A rubber skirt, 560 mm wide and 4 mm thick, hangs at each end of a mower deck to stop stones, and this part holds it evenly against the deck's lip. Eleven M6 screws with 10.5 mm heads pass through at 50 mm spacing, from −250 to 250 mm about the middle. Their line lies 17 mm below the lip's top and 14 mm above its lower edge, and the skirt's slits begin 19 mm below it. Grass drags at the flaps all day, and stones hit them. With two on a machine, 2,000 are needed yearly.

Screw heads alone would press on small rings of rubber and let it pull out between them. A stiff strip turns eleven points into one clamped line.

I cut it from 3 mm S235 by laser, 544 mm long and 26 mm high. It reaches 13 mm below the screws, so it still has the steel lip behind it, and the slits start 6 mm lower, where the flaps can bend freely. It ends 8 mm short of the skirt on each side, and 22 mm beyond the last screws.

The holes are 6.6 mm, which allows for small differences between deck, rubber and strip. Corners have a 4 mm radius. The strip is the same either way round, and it is powder coated against wet grass.

CAD program (build123d, mm):

```python
"""Skirt strip."""

from build123d import *

CLEAR = {3: 3.4, 4: 4.5, 5: 5.5, 6: 6.6, 8: 9, 10: 11, 12: 13}  # clearance holes
DECK_T = 3
STRIP_H = 26
STRIP_HALF = 272
SKIRT_SCREWS = 11
SKIRT_PITCH = 50
SKIRT_SCREWS_X = [SKIRT_PITCH * (k - SKIRT_SCREWS // 2) for k in range(SKIRT_SCREWS)]

with BuildPart() as strip:
    with BuildSketch():
        RectangleRounded(2 * STRIP_HALF, STRIP_H, 4)
        with Locations(*[(x, 0) for x in SKIRT_SCREWS_X]):
            Circle(CLEAR[6] / 2, mode=Mode.SUBTRACT)
    extrude(amount=DECK_T)

result = strip.part
```
